Nine screw heads and a grease plug sit in a round well in the side of a robot's arm, and they need a lid against weld spatter and dust that a dealer can take off for service. The well is 128 mm across and 26 mm deep, in a flat machined face 172 mm across; the screw heads stay 14 mm below that face. Four M5 threads, 10 mm deep, lie on a 143 mm circle about the well's centre. The lid carries no load beyond a knock, and 300 a year are needed.

Nothing in the well reaches its face, so the lid can be a flat disc. I make it 156 mm across. That overlaps the well by 14 mm all round and stops 8 mm short of the face's edge, so it doesn't overhang where a sleeve or cable could catch. The M5 button heads, 9.5 mm across, lie wholly on the disc, with 1.7 mm beyond them.

A pressed or moulded lid would need a tool for a part that a laser cuts in one go. Sheet DC01, 2 mm thick, takes a knock and paints well. The four holes are 5.5 mm. Tumbling rounds the cut edges so that the paint holds on them.

CAD program (CadQuery, mm):

```python
"""Shoulder hub cover."""

import math
import cadquery as cq

CLEARANCE = {3: 3.4, 4: 4.5, 5: 5.5, 6: 6.6, 8: 9, 10: 11, 12: 13.5, 16: 18}


def polar(radius, angle):
    return radius * math.cos(math.radians(angle)), radius * math.sin(math.radians(angle))


def ring(circle, count, start=0):
    """Evenly spaced spots on a bolt circle."""
    return [polar(circle / 2, start + 360 * k / count) for k in range(count)]


SHEET = 2
HUB_2_COVER = 156
HUB_2_SPOTS = ring(143, 4, 45)
thick = SHEET
spots = HUB_2_SPOTS
screw = 5

cover = (
    cq.Workplane("XY")
    .circle(HUB_2_COVER / 2)
    .extrude(thick)
    .pushPoints(spots)
    .circle(CLEARANCE[screw] / 2)
    .cutThruAll()
)

result = cover
```
